- Insulates the rear of a 45 °C chamber in a 20 °C room.
- Datum: cabinet centreline; heights from the floor.
- Behind: a flat steel bulkhead. The chamber's back is 37.2 mm in front of it, carries a 1.5 mm heater foil on this side and needs an air gap.
- Beside: insulation faces at ±284. Below: deck at 105. Above: insulation at 879.
- Stems up to 16 mm thick pass at (-140, 520), (-100, 520), (-50, 520), (100, 520), (-70, 660), (70, 660), (0, 590), (-80, 590), (30, 335), (0, 766).
- A 32 mm tube passes at (-195, 780); leads in a 23 mm grommet at (260, 200).
- M4 screw tips stand 5 mm out of the bulkhead, 30 mm either side of the last six stems; also at ±57 from (175, 285), ±52 from (155, 150), ±22 from (250, 140), and ±17 from (-100, 450) and (-50, 450).
- 2,000 a year.

Nothing loads this piece, so it can be plain rigid foam board, sawn to size and bored. A moulded block would need a tool and insulate no better.

At 25 mm thick it leaves 12.2 mm before the chamber's back, of which 10.7 mm is air and the rest heater foil. With foam of 0.035 W/m K, the loss at 25 K is 0.44 m² × 0.035 / 0.025 × 25 = 15 W.

The board is 567 x 774 mm: 0.5 mm free at each side, and full height between deck and upper insulation, so no open slot is left above or below it.

There are 34 holes, all straight through. Ten of 20 mm clear the stems by at least 2 mm all round, one of 36 mm clears the tube, and one of 30 mm takes the grommet and its leads. Twenty-two of 10 mm take the screw tips, so that the board lies flat on the bulkhead.

The part in OpenSCAD (millimetres):

```openscad
// Rear foam.

$fn = 96;

WIDTH = 620;
HEIGHT = 905;
DECK = 105;
EDGE = WIDTH / 2;
SHEET = 1;
INSIDE = EDGE - SHEET;
FOAM = 25;
BULKHEAD_TOP = HEIGHT - SHEET - FOAM;
FAN_Z = 766;
PORT = [-195, 780];
ROD = [30, 335];
PROBES = [[-70, 660], [70, 660], [0, 590], [-80, 590]];  // CO2, O2, temperature, high limit
GAS_X = [-100, -50];
SAMPLE_X = -140;
VENT_X = 100;
NIPPLE_Z = 520;
VALVE_Z = 450;
WIRE_HOLE = [260, 200];
// x, z, ear
SUPPLY = [175, 285, 57];
RELAYS = [155, 150, 52];
LIMIT_RELAY = [250, 140, 22];
EAR = 30;
SIDES = [-1, 1];

WALL_SEALS = [each PROBES, ROD, [0, FAN_Z]];
UNIT_SCREWS = [
    for (p = WALL_SEALS, s = SIDES) [p[0] + s * EAR, p[1]],
    for (u = [SUPPLY, RELAYS, LIMIT_RELAY], s = SIDES) [u[0] + s * u[2], u[1]]
];
VALVE_SCREWS = [for (x = GAS_X, s = SIDES) [x + s * 17, VALVE_Z]];
NIPPLES = [for (x = [each GAS_X, SAMPLE_X, VENT_X]) [x, NIPPLE_Z]];

// Circles of diameter d at these places.
module holes(places, d) {
    for (p = places)
        translate(p) circle(d = d);
}

linear_extrude(FOAM)
    difference() {
        translate([0, (BULKHEAD_TOP + DECK) / 2])
            square([2 * (INSIDE - FOAM) - 1, BULKHEAD_TOP - DECK], center = true);
        holes(NIPPLES, 20);
        holes(WALL_SEALS, 20);
        holes([PORT], 36);
        holes(UNIT_SCREWS, 10);
        holes(VALVE_SCREWS, 10);
        holes([WIRE_HOLE], 30);
    }
```
